In a walking robot's knee, a servo swings a link that forms one side of a parallelogram. If the link sits off the servo's axis, the parallelogram binds. This part joins the two and sets their position.

- Servo face: 28 mm in diameter, with a pilot 10 mm in diameter and 1 mm high, and eight M2.5 threads on a circle of 22 mm.
- Link: 4 mm thick, its inner face 3 mm from the servo's face, with a bore of 14.99 mm on the axis. Its edges are broken by 0.3 mm.
- Four screws on the 22 mm circle pass through the link into the servo.
- The link's bore may be off the servo's axis by 0.05 mm at most.
- Load: 5.3 N m at stall.
- The part may not stand out beyond the link's outer face.
- Twenty a year, for indoor use.

Screws in clearance holes can't centre the link, so the part has to. On the servo's side I give it a reamed bore of 10.03 mm on the 10 mm pilot. On the other side is a spigot of 14.96 mm in the link's 14.99 mm bore. Each fit has 0.03 mm of play, so the link sits at most 0.03 mm off the axis. That holds only if bore and spigot run true, so both are turned in one clamping from 6061 bar.

The flange is 3 mm thick and 28 mm wide, as large as the servo's face, so that the link is clamped outside the bolt circle too. The spigot is 2.5 mm long and ends inside the 4 mm link, with a chamfer to start it.

The eight holes of 2.7 mm let it go on in any of eight positions. At stall each of the four screws takes 5300 / 11 / 4 = 120 N.

The part in CadQuery (millimetres):

```python
"""Knee horn spacer."""

import cadquery as cq

M25 = 2.5
CLEAR = {M25: 2.7}
LEAD_IN = 0.3
LARGE = dict(name="RX-64", horn=28, boss=10, circle=22, screw=M25)
SPACER = 3
BEARING = dict(outside=15)
SEAT = BEARING["outside"] - 0.01
SPIGOT, SPIGOT_H, HORN_SEAT = SEAT - 0.03, 2.5, LARGE["boss"] + 0.03  # a knee spacer centres its link on the horn


def spacer(servo, diameter, thickness, bore):
    """A disc that sits on a horn's pilot."""
    return (
        cq.Workplane("XY")
        .circle(diameter / 2)
        .extrude(thickness)
        .faces(">Z")
        .workplane()
        .circle(SPIGOT / 2)
        .extrude(SPIGOT_H)
        .faces(">Z")
        .edges()
        .chamfer(LEAD_IN)
        .faces(">Z")
        .workplane()
        .hole(bore)
        # Breaks the mouth of a bore.
        .faces("<Z")
        .edges(cq.selectors.RadiusNthSelector(0))
        .chamfer(LEAD_IN)
        # Places on a horn's bolt circle.
        .faces("<Z")
        .workplane(origin=(0, 0, 0))
        .polarArray(servo["circle"] / 2, 0, 360, 8)
        .hole(CLEAR[servo["screw"]])
    )


disc = spacer(LARGE, LARGE["horn"], SPACER, HORN_SEAT)

result = disc
```
